A dental articulator holds its cast plates and a support column with hand-turned screws. This is the metal part of such a screw; a plastic grip, 25.5 mm across and 6.3 mm high, will be moulded round its head.

It serves three joints, each through a plain 5.3 mm hole:
- upper frame, 9.8 mm thick, into a plate with an M5 thread 9.2 mm deep and blind;
- lower frame, 9.5 mm thick, into the same plate;
- lower frame, 8.0 mm thick there, into a column with an M5 thread 13 mm deep.

It must never bottom before it clamps. Hand torque reaches 1 N m, and the clamping force must not pass through plastic. The grip may neither turn on it nor pull off. Wet plaster gets everywhere. Make 8,000 a year.

The shortest grip with the blind plate sets the length: 9.5 + 9.2 = 18.7 mm is where it would bottom. I make the shank 17.5 mm, which leaves 1.2 mm there and still puts 7.7 mm of screw, one and a half diameters, into the plate through the thicker upper frame.

The head is a hexagon, 8 mm across flats and 4.5 mm high. Its flats stop the plastic turning, and a groove 1.1 mm wide, cut to 6.4 mm diameter, stops it pulling off. The underside of the hexagon bears on the frame itself. At 1 N m the clamp force is about 1,000 N over some 33 mm², or 30 MPa, metal to metal.

Hexagon bar gives the head's shape for nothing, so shank, thread and groove are turned in one holding. Stainless 303 cuts freely and stands wet plaster; it is passivated. The thread stops 2 mm short of the head.

CAD program (CadQuery, mm):

```python
"""Knob stud. The hexagon and its groove key the knob; its own face bears on the member, so no plastic is clamped."""

import math

import cadquery as cq

STUD_D = 5
STUD_LENGTH = 17.5
STUD_HEX, STUD_HEAD, STUD_GROOVE = 8, 4.5, (1.6, 1.1, 6.4)  # the groove's start, width and diameter


def screw(d, length):
    """A standard screw: its shank below z = 0."""
    return cq.Workplane("XY").circle(d / 2).extrude(-length).faces("<Z").chamfer(0.12 * d)


start, width, d = STUD_GROOVE
head = cq.Workplane("XY").polygon(6, STUD_HEX / math.cos(math.pi / 6)).extrude(STUD_HEAD)
groove = cq.Workplane("XY").workplane(offset=start).circle(STUD_HEX).circle(d / 2).extrude(width)

result = screw(STUD_D, STUD_LENGTH).union(head).cut(groove)
```
